Inside a small robot, a cross wall on each side of the motors ties the two side rails together and carries the electronics plate. Datum: the floor's top at mid-width, on the face toward the motors; x across, y away from the motors, z up; mm.
- Welded steel rails: inner faces at x ±208.2. Their top flanges are 2.28 thick, reach inward to x ±186.5 and have their tops at z 88.5.
- The floor is 1.52 thick, with slots 20.2 x 1.72 at x ±120.
- The electronics plate rests at z 88.5, held by M4 screws at x ±120, y 14.
- Chains pass at x 147 to 180 on both sides, z 13 to 74.
- Two 5 mm cables pass near x ±50, z 16.
- Free depth: y 0 to 50.
- Each end takes a tilting moment of 21 N m from a wheel.
- 24 a year.

The wall has to be stiff in its own plane and still let chains and cables through. I cut it from 1.52 mm DC01, which welds to the rails, and bend a 26 mm flange along the top. The flange stiffens the edge above the windows and gives the electronics plate a seat, with two 5.4 mm holes for pressed-in M4 nuts.

The outer windows are 40 mm wide and 67 mm high. They leave about 3 mm beside the chains and 2 mm above, so the strip over the windows stays 13 mm deep. Over the ends' height of 80 mm, 21 N m is a couple of about 260 N. The two middle windows, 88 mm wide, pass the cables.

The ends are 8 mm lower than the middle and tuck under the rails' flanges; the top flange fits between those with 0.2 mm at each end. Two 20 mm tabs drop into the floor and hold the wall in place for welding.

CAD program (FreeCAD, mm):

```python
"""Bulkhead. Ties both rails to each other and stiffens the floor beside the motor brackets; the origin lies on the floor, on the face toward the motors."""

import FreeCAD as App
import Part
from FreeCAD import Vector

SHEET = 1.52
RAIL_SHEET = 2.28
CLINCH = {3: (4.2, 6.3, 1.5), 4: (5.4, 7.9, 2), 5: (6.4, 8.7, 2), 6: (8.7, 11, 4), 8: (10.5, 12.7, 5.5)}
BODY_W = 424
FLOOR_Z = 80
WALL_X = BODY_W / 2 - SHEET
RAIL_TOP = 170
RAIL_FLANGE = 24
BULKHEAD_Y, BULKHEAD_FLANGE, BULKHEAD_NOTCH, BULKHEAD_TAB, BULKHEAD_TAB_X = 104, 26, 8, 20, (-120, 120)
BULKHEAD_WINDOWS, BULKHEAD_WINDOW_H, BULKHEAD_WINDOW_Z = [(-163, 40), (-52, 88), (52, 88), (163, 40)], 67, 123.5  # x and width; the chains pass the outer ones
TAB_ROOM = 0.2  # round a bulkhead's tabs, and at the ends of its flange
SHELF_HOLES = [(x * 120, y * 118) for x in (-1, 1) for y in (-1, 1)]

high, wide, flange = RAIL_TOP - FLOOR_Z - SHEET, WALL_X - RAIL_SHEET, WALL_X - RAIL_FLANGE - TAB_ROOM

# Bent sheet: web and top flange
bulkhead = Part.makeBox(2 * wide, BULKHEAD_FLANGE, high + SHEET, Vector(-wide, 0, -SHEET))
bulkhead = bulkhead.cut(Part.makeBox(2 * wide, BULKHEAD_FLANGE, high, Vector(-wide, SHEET, -SHEET)))
for corner, radius in [(Vector(0, 0, high), 2 * SHEET), (Vector(0, SHEET, high - SHEET), SHEET)]:
    bend = [e for e in bulkhead.Edges if (e.CenterOfMass - corner).Length < 0.001]
    bulkhead = bulkhead.makeFillet(radius, bend)

# Outline seen from the front: notched upper corners, tabs below the floor
outline = Part.makeBox(2 * wide, BULKHEAD_FLANGE, high - BULKHEAD_NOTCH, Vector(-wide, 0, 0))
outline = outline.multiFuse(
    [Part.makeBox(2 * flange, BULKHEAD_FLANGE, high, Vector(-flange, 0, 0))]
    + [Part.makeBox(BULKHEAD_TAB, BULKHEAD_FLANGE, 2 * SHEET, Vector(x - BULKHEAD_TAB / 2, 0, -SHEET)) for x in BULKHEAD_TAB_X]
).removeSplitter()
bulkhead = bulkhead.common(outline)

for x, width in BULKHEAD_WINDOWS:
    bottom = BULKHEAD_WINDOW_Z - FLOOR_Z - SHEET - BULKHEAD_WINDOW_H / 2
    window = Part.makeBox(width, 3 * SHEET, BULKHEAD_WINDOW_H, Vector(x - width / 2, -SHEET, bottom))
    window = window.makeFillet(5, [e for e in window.Edges if e.BoundBox.YLength > SHEET])
    bulkhead = bulkhead.cut(window)

for x, y in SHELF_HOLES:
    if y > 0:
        bulkhead = bulkhead.cut(Part.makeCylinder(CLINCH[4][0] / 2, 3 * SHEET, Vector(x, y - BULKHEAD_Y, high - 2 * SHEET)))

result = bulkhead.removeSplitter()
Part.show(result)
```
